We need the row of spikes along the back of a toy dinosaur, lit from below. It stands in the seam between two shell halves with 1.7 mm walls.

The back line runs through these points, in mm from its front end, rearward and up: (0, 0), (13, -4), (32, -7.5), (58, -11.5), (86, -18.5), (112, -29.5), (140, -46.5), (169, -68). Along it the shells leave a slot 5.9 mm wide, from 3.7 to 179.5 mm. Two 2.4 mm pins cross the seam 44 and 154 mm along this line, 7.5 mm under it. On these pins the ridge has room from the lamps' board, 3.6 mm left of the seam, to the posts 3.65 mm right of it. Three 3 mm lamps point upward at 55, 99 and 143 mm, with their tips 1.6 mm under the line. The head's rim swings at a radius of 22.7 mm about an axis 9 mm ahead of the front end and 23.5 mm below it.

Children will grab the spikes and fall on them. We build 200,000 a year.

The piece has to pass light, bend under a child and stay in its seam. Clear soft PVC of about 70 Shore A does the first two, and injection moulding forms all twelve spikes at once. Rigid PVC would not bend, and the plasticiser must be free of the phthalates barred from toys.

The spikes stand at 14.6 mm pitch and rise 8.8 to 11.4 mm above the back line, highest in the middle. Their tips are blunt ovals of 2 x 1.4 mm.

A neck 5.6 mm wide lies between the shell rims. The base above it is 7.2 mm wide and the foot below 8.4 mm, so the closed shells hold it both ways. The front pin hole is 2.5 mm and locates the ridge. The rear one is 3 mm, which leaves room for scatter over the 110 mm between them.

Windows 4.4 mm wide let each lamp reach up under a spike. The front corner is cut back to a radius of 23.5 mm about the neck's axis, 0.8 mm clear of the head's rim.

The model, in FreeCAD:

```python
"""Ridge. X points rearward, Y up, and Z to the dinosaur's left from the seam. The back line's front end lies at (-93, 207.5)."""

import math
import FreeCAD as App
import Part
from FreeCAD import Vector

SKIN_DRAFT = 3
DRAFT = 1
PIN_DRAFT = 0.6
TORSO = dict(
    rows=[(-93, 207.5, -119, 163, 25, 2.2, 2.15), (-80, 203.5, -108, 148, 28.5, 2.0, 2.15), (-61, 200, -88, 131, 33, 1.9, 2.2),
          (-35, 196, -61, 114, 39, 1.85, 2.2), (-7, 189, -35, 90, 42, 1.95, 2.0), (19, 178, -9, 79, 40, 2.1, 1.95),
          (47, 161, 24, 96, 33, 2.2, 2.1), (76, 139.3, 52, 97.7, 24.3, 2.2, 2.2)])
HEAD = dict(
    rows=[(-220, 255.5, -220, 218, 14, 2.3, 3), (-209, 257, -209, 215, 16.5, 2.2, 3), (-196, 256, -197, 210, 18, 2.1, 3),
          (-180, 256, -183, 198, 20.5, 2.2, 3), (-162, 256, -168, 187, 26, 2.7, 2.6), (-143, 251, -153, 183, 28, 2.5, 2.5),
          (-124, 244, -141, 181, 27.5, 2.2, 2.3), (-106, 230, -131, 178, 26, 2.2, 2.2), (-95.7, 205.8, -122.8, 173.4, 22, 2.1, 2.1),
          (-90, 203.2, -118.3, 167.2, 22, 2.1, 2.1), (-84.6, 198.6, -111.1, 162.5, 21.5, 2.1, 2.1)])


def running(steps):
    """The distances from the start to each end of the steps."""
    marks = [0]
    for step in steps:
        marks.append(marks[-1] + step)
    return marks


def passed(marks, s):
    """How many of the marks lie at or before a distance."""
    return sum(1 for mark in marks if mark <= s)


def between(rows):
    """A smooth curve through the rows that never overshoots them: gives the row at a distance, and the rows' distances."""
    steps = [(math.dist(a[:2], b[:2]) + math.dist(a[2:4], b[2:4])) / 2 for a, b in zip(rows, rows[1:])]
    marks = running(steps)
    rates = [[(q - p) / h for p, q in zip(a, b)] for a, b, h in zip(rows, rows[1:], steps)]
    slopes = [rates[0], *([2 * p * q / (p + q) if p * q > 0 else 0 for p, q in zip(a, b)] for a, b in zip(rates, rates[1:])), rates[-1]]

    def row(s):
        if not 0 < s < marks[-1]:
            k = 0 if s <= 0 else -1
            run = [(rates[k][i] + rates[k][i + 2]) / 2 * (s - marks[k]) for i in (0, 1)]
            return [*(p + d for p, d in zip(rows[k], run * 2)), *rows[k][4:]]
        k = passed(marks, s) - 1
        t, h = (s - marks[k]) / steps[k], steps[k]
        return [(1 + 2 * t) * (1 - t) ** 2 * a + t * (1 - t) ** 2 * h * p + t * t * (3 - 2 * t) * b + t * t * (t - 1) * h * q
                for a, b, p, q in zip(rows[k], rows[k + 1], slopes[k], slopes[k + 1])]

    return row, marks


def polar(at, radius, degrees):
    return at[0] + radius * math.cos(math.radians(degrees)), at[1] + radius * math.sin(math.radians(degrees))


def heading(a, b):
    return math.degrees(math.atan2(b[1] - a[1], b[0] - a[0]))


def outline(x0, y0, x1, y1, z, radius=0):
    """A rectangle's closed outline, with arcs at the corners if they have a radius."""
    if not radius:
        corners = [(x0, y0), (x1, y0), (x1, y1), (x0, y1), (x0, y0)]
        return Part.makePolygon([Vector(x, y, z) for x, y in corners])
    centres = [(x0 + radius, y0 + radius), (x1 - radius, y0 + radius), (x1 - radius, y1 - radius), (x0 + radius, y1 - radius)]
    turns = [[Vector(*polar(at, radius, start + a), z) for a in (0, 45, 90)] for at, start in zip(centres, (180, 270, 0, 90))]
    edges = []
    for turn, following in zip(turns, [*turns[1:], turns[0]]):
        edges.append(Part.Arc(*turn).toShape())
        edges.append(Part.LineSegment(turn[-1], following[0]).toShape())
    return Part.Wire(edges)


def slab(x0, y0, x1, y1, z0, z1, draft=DRAFT, radius=0):
    """A prism with this outline at z0, which widens towards z1 by its draft (negative: narrows)."""
    by = abs(z1 - z0) * math.tan(math.radians(draft))
    near = outline(x0, y0, x1, y1, z0, radius)
    far = outline(x0 - by, y0 - by, x1 + by, y1 + by, z1, radius + by if radius else 0)
    return Part.makeLoft([near, far], True, True)


def peg(at, d, z0, z1, draft=PIN_DRAFT):
    """A pin or hole of diameter d at z0, which widens towards z1 by its draft (negative: narrows)."""
    length = abs(z1 - z0)
    near, far = d / 2, d / 2 + length * math.tan(math.radians(draft))
    top, bottom = (near, far) if z0 > z1 else (far, near)
    return Part.makeCone(top, bottom, length, Vector(*at, max(z0, z1)), Vector(0, 0, -1))


NECK = (-102, 184)
RIDGE_FROM, RIDGE_SPIKES, RIDGE_PITCH, RIDGE_HALF = 4, 12, 14.6, 2.85
RIDGE_PINS, RIDGE_PIN_D, RIDGE_PIN_DEPTH, RIDGE_BOSS = (44, 154), 2.4, 7.5, 3.6
RIDGE_HOLES = (RIDGE_PIN_D + 0.1, RIDGE_PIN_D + 0.6)  # the front pin locates; the rear hole leaves room for the mouldings' scatter

row, marks = between(TORSO["rows"])
places = [marks[-1] * k / 200 for k in range(201)]
run = running([math.dist(row(a)[:2], row(b)[:2]) for a, b in zip(places, places[1:])])


def spine(distance, height=0.0):
    """A point above the back line, at a distance along it from its front end."""
    k = min(passed(run, distance), 200) - 1
    s = places[k] + (places[k + 1] - places[k]) * (distance - run[k]) / (run[k + 1] - run[k])
    return polar(row(s)[:2], height, heading(row(s - 4)[:2], row(s + 4)[:2]) + 90)


RIDGE_HIGH, RIDGE_TAB_HALF, STRIPES = 12, 2.5, 5
RIDGE_BASE, RIDGE_NECK, RIDGE_FOOT = (0, (-0.2, 3), 3.6), (0.3, (-3.1, 0.5), RIDGE_HALF - 0.05), (12, (-4.3, -2.9), 4.2)
RIDGE_LAMPS = [RIDGE_FROM + (k + 0.5) * RIDGE_PITCH for k in (3, 6, 9)]  # each shines up into a spike
RIDGE_GATE = spine(RIDGE_FROM + RIDGE_SPIKES * RIDGE_PITCH / 2 - 4, -4.8)  # a stub under the middle, for the mould's gate
NAPE_SWEEP, NAPE_ROOM = math.dist(NECK, HEAD["rows"][-1][:2]), 0.8  # the head's rim swings under the ridge's front end, inside the shells
LAMP_TIP = 1.6


def on_spine(distance):
    """X runs along the back line, Y stands on it."""
    turn = heading(spine(distance), spine(distance, 1)) - 90
    return App.Placement(Vector(*spine(distance), 0), App.Rotation(Vector(0, 0, 1), turn)).toMatrix()


def spline(points):
    curve = Part.BSplineCurve()
    curve.interpolate(points)
    return curve.toShape()


def ridge_band(short, heights, half):
    """A strip along the back line, with draft to both sides."""
    def section(z):
        lean = abs(z) * math.tan(math.radians(SKIN_DRAFT))
        first, long = RIDGE_FROM + short + lean, RIDGE_SPIKES * RIDGE_PITCH - 2 * (short + lean)
        under, over = ([Vector(*spine(first + long * k / 12, h), z) for k in range(13)] for h in (heights[0] + lean, heights[1] - lean))
        return Part.Wire([spline(under), Part.LineSegment(under[-1], over[-1]).toShape(),
                          spline(over[::-1]), Part.LineSegment(over[0], under[0]).toShape()])

    return Part.makeLoft([section(z) for z in (-half, 0, half)], True, True)


pins = [spine(s, -RIDGE_PIN_DEPTH) for s in RIDGE_PINS]
stripes = [on_spine(RIDGE_FROM + (k + 0.5) * RIDGE_PITCH / STRIPES) for k in range(RIDGE_SPIKES * STRIPES)]

base, neck, foot = [ridge_band(*band) for band in (RIDGE_BASE, RIDGE_NECK, RIDGE_FOOT)]
ridge = base.multiFuse([neck, foot])
for way in (1, -1):
    ridge = ridge.multiFuse([slab(-1.9, -RIDGE_PIN_DEPTH, 1.9, -3.6, 0, way * RIDGE_TAB_HALF, -SKIN_DRAFT).transformed(on_spine(s))
                             for s in RIDGE_PINS])
    ridge = ridge.multiFuse([peg(at, d + 2.1, way * RIDGE_BOSS, 0) for at, d in zip(pins, RIDGE_HOLES)])
ridge = ridge.fuse(peg(RIDGE_GATE, 3.4, -RIDGE_FOOT[2] - 0.3, 0))

for k in range(RIDGE_SPIKES):
    s = RIDGE_FROM + (k + 0.5) * RIDGE_PITCH
    high = RIDGE_HIGH * (0.72 + 0.28 * math.sin(math.pi * (k + 1) / (RIDGE_SPIKES + 1)))
    long = RIDGE_PITCH * (0.62 if 0 < k < RIDGE_SPIKES - 1 else 0.47)
    root, up = Vector(*spine(s, -0.6), 0), Vector(*spine(s, 1), 0) - Vector(*spine(s), 0)
    back = Vector(up.y, -up.x, 0)
    sections = []
    for rise, lean, x, z in ((0, 0, long, RIDGE_HALF), (0.45, 0.5, 0.76 * long, 0.9 * RIDGE_HALF), (0.8, 1.3, 0.42 * long, 0.62 * RIDGE_HALF), (1, 2.2, 1, 0.7)):
        centre = root + up * (rise * high) + back * lean
        ellipse = Part.Ellipse(centre + back * x, centre - Vector(0, 0, z), centre)
        sections.append(Part.Wire([ellipse.toShape()]))
    ridge = ridge.fuse(Part.makeLoft(sections, True, False, False, 8))

ridge = ridge.cut([peg(at, d, 0, way * 5) for at, d in zip(pins, RIDGE_HOLES) for way in (1, -1)])
ridge = ridge.cut([peg(NECK, 2 * (NAPE_SWEEP + NAPE_ROOM), 0, way * 5, SKIN_DRAFT) for way in (1, -1)])
window = (-2.2, -6, 2.2, 0.3 - LAMP_TIP)
ridge = ridge.cut([slab(*window, 0, way * 5, radius=1).transformed(on_spine(s)) for s in RIDGE_LAMPS for way in (1, -1)])
ridge = ridge.multiFuse([slab(-0.9, 0.3, 0.9, 2.6, way * (RIDGE_BASE[2] - 0.1), way * (RIDGE_BASE[2] + 0.35), -40).transformed(at)
                         for at in stripes for way in (1, -1)])

result = ridge.removeSplitter()
Part.show(result)
```
